This is the right side wall of a robot's welded chassis; 200 a year, indoors. Datum: centre plane (x counted outward from it), wheel axle (y rearward), ground (z).

- Outer face at x = 154, on a 6 mm floor plate with its top at z = 56. Castors load that plate at y = -272 and 262, 190 N each.
- A lid lies at z = 267. Its M8 screws come down at x = 137, y = -150, 70, 288 and 352. A push on the screen lifts the rear two with 380 N together.
- Bulkhead at y = -174 to -170; rear frame from y = 368. Ahead of the bulkhead, stay below z = 120: the shell is lowered there, and the edge of its recess roof, at rest at z = 190, passes x = 154 at y = -175.
- Outside: a 24 mm pivot boss through the wall at y = 135, z = 78; a spring bracket at y = ±28, z = 136 to 170.
- Inside: cable clips, z = 233 to 251; two welded lugs that hold battery and shelf, at y = 158 to 162, z = 64 to 94, and y = 332 to 336, z = 163 to 193.
- A motor lead crosses at y = 0, z = 70, moving 16 mm each way, and drops out with the drive. Other cables cross at y = 225, z = 187 and y = 265, z = 215.

The wall has to join floor, lid, pivot and spring, so I make it one 4 mm S235 plate, laser-cut and bent once. It is welded in and coated with the chassis.

The top turns inward as a flange to x = 118, which puts 10.5 mm holes for M8 clinch nuts under the lid's screws. Their edges come within 3 mm of the bend, which would pull them oval, so they are laser-cut at 8 mm and drilled to 10.5 mm after bending. The 380 N acts 15 mm from the wall's middle: 5.7 N m over some 100 mm of flange is about 21 MPa.

Three 30 mm tabs, 5 mm deep, locate it in the floor plate. In front it drops to a toe, its top falling from z = 115 to 90, which runs past the front castors' swivels and stiffens the floor there. Above the toe the front edge stands at y = -172. At y = -175 it would be 1 mm too far forward, and its outer corner would touch the shell's recess roof; y = -172 leaves the roof some 2 mm, and the bulkhead half its thickness on the wall to weld to.

The motor lead gets a notch 44 mm wide, up to z = 100 and open below, so the lead drops with its drive. Three windows stop at z = 230, under the clips, and leave the spring bracket's strip whole. The rear one passes the other cables, and ends 2 mm ahead of the upper lug. The boss hole is 24.4 mm.

The part in OpenSCAD (millimetres):

```openscad
// Right wall.

$fn = 96;
eps = 0.01;

LENGTH = 782;
WIDTH = 560;
PLATE_T = 4;
PLATE_R = 5;
CLINCH_HOLE = 10.5;
SHELL_TOP = 273;
LID_T = 6;
LID_Z = SHELL_TOP - LID_T;
POST_X = 137;
POST_YS = [-150, 70];
FOOT_POST_YS = [288, 352];
FLOOR_Z = 50;
FLOOR_T = 6;
FLOOR_TOP = FLOOR_Z + FLOOR_T;
WALL_X = 154;
WALL_FLANGE_X = 118;
WALL_FRONT = -172;  // the front clears the shell's recess roof
WALL_REAR = 368;
WALL_TOE = -310;
WALL_TAB_YS = [-150, 190, 350];
TAB_L = 30;
WHEEL_D = 140;
AXLE_Z = WHEEL_D / 2;
PIVOT_Y = 135;
PIVOT_Z = 78;
BOSS_SHANK = 24;

toe_z = FLOOR_TOP + 44;
toe_r = 10;

module panel(x0, y0, x1, y1, radius) {
    translate([x0 + radius, y0 + radius])
        offset(r = radius)
            square([x1 - x0 - 2 * radius, y1 - y0 - 2 * radius]);
}

// A rectangle with only its top right corner rounded.
module bend(x0, y0, x1, y1, radius) {
    hull() {
        translate([x0, y0]) square([x1 - x0, y1 - y0 - radius]);
        translate([x0, y0]) square([x1 - x0 - radius, y1 - y0]);
        translate([x1 - radius, y1 - radius]) circle(radius);
    }
}

// The section of the bent sheet.
module folded() {
    difference() {
        bend(WALL_FLANGE_X, FLOOR_Z, WALL_X, LID_Z, PLATE_R + PLATE_T);
        bend(WALL_FLANGE_X - 1, FLOOR_Z - 1, WALL_X - PLATE_T, LID_Z - PLATE_T, PLATE_R);
    }
}

// The side view, rounded only where the toe begins and ends.
module outline() {
    over = 3 * toe_r;
    intersection() {
        translate([WALL_TOE - 1, FLOOR_TOP])
            square([WALL_REAR - WALL_TOE + 1, SHELL_TOP - FLOOR_TOP]);
        offset(r = toe_r) offset(r = -2 * toe_r) offset(delta = toe_r)
            polygon([
                [WALL_TOE, FLOOR_TOP - over],
                [WALL_REAR + over, FLOOR_TOP - over],
                [WALL_REAR + over, SHELL_TOP + over],
                [WALL_FRONT, SHELL_TOP + over],
                [WALL_FRONT, toe_z + 15],
                [WALL_TOE, toe_z - 10]
            ]);
    }
}

module side_view() {
    difference() {
        union() {
            outline();
            for (y = WALL_TAB_YS)  // tabs locate it in the floor plate
                translate([y, FLOOR_TOP])
                    square([TAB_L, 2 * FLOOR_T - 2], center = true);
        }
        panel(-22, FLOOR_Z - 10, 22, AXLE_Z + 30, 10);  // the motor lead's way
        for (span = [[-145, -65], [65, 155], [195, 330]])
            panel(span[0], 110, span[1], 230, 15);
        translate([PIVOT_Y, PIVOT_Z])
            circle(d = BOSS_SHANK + 0.4);
    }
}

module wall() {
    difference() {
        intersection() {
            rotate([90, 0, 0])
                linear_extrude(2 * LENGTH, center = true)
                    folded();
            rotate([90, 0, 90])
                linear_extrude(WIDTH)
                    side_view();
        }
        for (y = concat(POST_YS, FOOT_POST_YS))
            translate([POST_X, y, LID_Z - PLATE_T - eps])
                cylinder(d = CLINCH_HOLE, h = PLATE_T + 2 * eps);
    }
}

mirror([1, 0, 0]) wall();
```
